Coils of 0.2 mm enamelled wire are wound on a four-tooth steel core, and this part keeps them off the steel at one end. Let z=0 be the core's end face, with z pointing away from the core.

The core is 7 mm high. Its teeth are 2.6 mm wide, at 0°, 90°, 180° and 270°. The slots between run from radius 5.4 to 8.2 mm, with 0.3 mm corners and 1.6 mm mouths. A like part lines them from the far end. An 8.6 mm tube passes through the middle, and a magnet spins at radius 9.4 mm. The coils build up 1.8 mm.

A circuit board lies at z=4.3 and must be held at that distance. Two knurled 0.6 x 5 mm terminal pins, at radius 5.5 mm, 45° and 135°, start at z=0.7 and pass through it. The wire's ends are wrapped round them. Flame class V-0; 1,000,000 a year.

A thin, even moulding in PA6 V0 does the insulating, the spacing and the pin holding in one piece, from a mould of two halves.

The end plate is 0.6 mm thick. Liners of the same thickness reach 3.45 mm into the slots, so they meet those from the far end with 0.1 mm to spare. Draft thins them to about 0.53 mm at the tips. They stay open at the slot mouths to let the wire in. An outer guard, 2.4 mm high, equals plate plus coil and keeps the turns on the teeth. At radius 8.4 mm it clears the magnet by 1 mm.

An inner collar, 0.8 mm thick, rises to z=4.3 and stands on the board.

Two 1.5 mm posts merge with the collar and hold 1.7 mm of each pin; 0.7 mm of plastic remains between pin and core. Above the posts the collar is cut away, which leaves 1.9 mm for wrapping the wire.

CAD program (FreeCAD, mm):

```python
"""Lower insulator. Its collar stands on the board. The terminal posts are part of the collar, which leaves the slots to the winding needle."""

import math

import FreeCAD as App
import Part
from FreeCAD import Vector

DRAFT = 0.6
TUBE_D = 8.6
BOARD_Z = 2.3
BOARD_T = 0.8
PIN_R, PIN_D, PIN_L, PIN_Z, PIN_ANGLES = 5.5, 0.6, 5, 1.7, (315, 225)  # a quarter turn apart: the stator fits its board one way only
POST_D = 1.5
CORE_Z, SHEETS, SHEET_T = 7.4, 14, 0.5
SHOE_R, YOKE_R, TOOTH_W, SLOT_MOUTH = 8.2, 5.4, 2.6, 1.6
LINER_T = 0.6
COLLAR_T = 0.8
GUARD_R = 8.4
COIL_T = 1.8
PLAY = 0.05
CORE_H = SHEETS * SHEET_T
BOARD_TOP = BOARD_Z + BOARD_T

ORIGIN = Vector(0, 0, 0)
AXIS = Vector(0, 0, 1)


def line(start, end):
    return Part.LineSegment(start, end).toShape()


def arc(centre, start, end):
    """The shorter arc from start to end."""
    radius = (start - centre).Length
    middle = centre + (start + end - centre * 2).normalize() * radius
    return Part.Arc(start, middle, end).toShape()


def across_slot(*points):
    """The same points on the other side of the slot's middle."""
    return [Vector(p.y, p.x, p.z) for p in points]


def slot(inset=0, spread=0, mouth=True):
    """One of the four winding slots, drawn in by inset; spread then moves its whole outline outwards."""
    inset = inset - spread
    fillet = 0.3 + spread
    inner, outer, side = YOKE_R + inset, SHOE_R - inset, TOOTH_W / 2 + inset

    # centres of the fillets, then the points where they touch the outline
    x = side + fillet
    low = Vector(x, math.sqrt((inner + fillet) ** 2 - x**2), 0)
    high = Vector(x, math.sqrt((outer - fillet) ** 2 - x**2), 0)
    a, b = low * (inner / (inner + fillet)), Vector(side, low.y, 0)
    c, d = Vector(side, high.y, 0), high * (outer / (outer - fillet))
    low2, high2, a2, b2, c2, d2 = across_slot(low, high, a, b, c, d)

    edges = [arc(low, a, b), line(b, c), arc(high, c, d)]
    if mouth:
        half = SLOT_MOUTH / 2 + spread
        outwards = Vector(1, 1, 0).normalize()
        sideways = Vector(-1, 1, 0).normalize() * half
        m = outwards * math.sqrt(outer**2 - half**2) + sideways
        n = outwards * (SHOE_R + 0.4 + 3 / 2) + sideways
        m2, n2 = across_slot(m, n)
        edges += [arc(ORIGIN, d, m), line(m, n), line(n, n2), line(n2, m2), arc(ORIGIN, m2, d2)]
    else:
        edges.append(arc(ORIGIN, d, d2))
    edges += [arc(high2, d2, c2), line(c2, b2), arc(low2, b2, a2), arc(ORIGIN, a2, a)]
    return Part.Wire(edges)


def insulator(collar_h):
    """z = 0 lies on the stack. The liners of the two halves meet in the slots; collar and guards keep the coils on the teeth."""
    inset, bore, liner_l = PLAY + LINER_T, TUBE_D / 2 + 2 * PLAY, CORE_H / 2 - PLAY
    lean = liner_l * math.tan(math.radians(DRAFT))
    end = Vector(0, 0, -liner_l)

    base = Part.makeCylinder(GUARD_R, LINER_T).cut(Part.makeCylinder(bore, LINER_T))
    guard = Part.makeCylinder(GUARD_R, LINER_T + COIL_T).cut(
        Part.makeCylinder(SHOE_R - inset, LINER_T + COIL_T)
    )
    profile = Part.makePolygon([
        Vector(bore, 0, LINER_T),
        Vector(bore + COLLAR_T, 0, LINER_T),
        Vector(bore + COLLAR_T - PLAY, 0, collar_h),
        Vector(bore + PLAY, 0, collar_h),
        Vector(bore, 0, LINER_T),
    ])
    collar = Part.Face(profile).revolve(ORIGIN, AXIS, 360)
    body = base.fuse(guard).fuse(collar).removeSplitter()

    liner = Part.makeLoft(
        [slot(PLAY, mouth=False), slot(PLAY, -lean, mouth=False).translated(end)], True, True
    )
    upper = Part.Face(slot(inset)).extrude(Vector(0, 0, collar_h))
    lower = Part.makeLoft([slot(inset), slot(inset, lean).translated(end)], True, True)
    for angle in (0, 90, 180, 270):
        turn = ORIGIN, AXIS, angle
        body = body.fuse(liner.rotated(*turn)).cut(upper.rotated(*turn)).cut(lower.rotated(*turn))
    return body.removeSplitter()


def at_posts(shape):
    return [shape.rotated(ORIGIN, AXIS, -a) for a in PIN_ANGLES]


# room to wrap the wire's ends
room = at_posts(
    Part.makeBox(2 * POST_D, 2 * POST_D, CORE_Z, Vector(PIN_R - POST_D, -POST_D, LINER_T + COIL_T))
)
terminals = at_posts(Part.makeCylinder(POST_D / 2, LINER_T + COIL_T, Vector(PIN_R, 0, 0)))
pins = at_posts(Part.makeCylinder(PIN_D / 2, PIN_L, Vector(PIN_R, 0, CORE_Z - PIN_Z - PIN_L)))

result = insulator(CORE_Z - BOARD_TOP).cut(room).fuse(terminals).cut(pins).removeSplitter()
Part.show(result)
```
